- Gives a thread to the screw that keeps a drone's removable wing panel from sliding off.
- Sits inside the panel's carbon joiner tube: 20.9 mm outside, 17 mm bore.
- Datum: the tube's inner end, on its axis.
- The tube has a 4.5 mm cross hole 13 mm from the datum, through its lower wall only.
- An M4 screw enters there from below. Its tip reaches 8 mm above the axis.
- The inside of the tube can't be reached once the panel is on the aircraft.
- Load: a 1.2 kg panel at 3 g sideways, about 35 N along the tube.
- The screw is undone for every road trip.
- Two per aircraft, 24 a year.

A thread cut in a 2 mm carbon wall would crumble after a few trips, and a loose nut couldn't be held inside the tube once the panel is on. A metal plug bonded into the bore solves both. It is turned from aluminium bar and tapped M4 straight across.

The diameter is 16.9 mm, which leaves 0.05 mm all round for adhesive. At 20 mm long, it lies from 3 to 23 mm inside the tube when its thread meets the cross hole. The bond covers about 1,010 mm², so 35 N is trivial for it.

The screw engages from the plug's lower side to 8 mm above the axis, some 16 mm or four diameters. This spares the aluminium thread, which is used often. The thread runs right through, so the tap clears its chips. The tube's upper wall closes it 0.5 mm beyond the screw's tip, so a longer screw would press on the carbon before its head seats. A 0.5 mm chamfer at one end helps the plug into the bore.

CAD program (CadQuery, mm):

```python
"""Lock plug. The origin is its middle, 13 mm from the tube's inner end; z runs along the tube, x along the screw."""

import cadquery as cq

JOINER_BORE = 17
LOCK_PLUG_L = 20


def across(d, y, z, x0=-100, x1=100):
    """A cylinder along x, which lies across the plug."""
    return cq.Workplane("YZ", origin=(x0, y, z)).circle(d / 2).extrude(x1 - x0)


r = JOINER_BORE / 2 - 0.05
plug = (
    cq.Workplane("XY")
    .cylinder(LOCK_PLUG_L, r)
    .faces(">Z")
    .chamfer(0.5)
    .cut(across(4, 0, 0))
)

result = plug
```
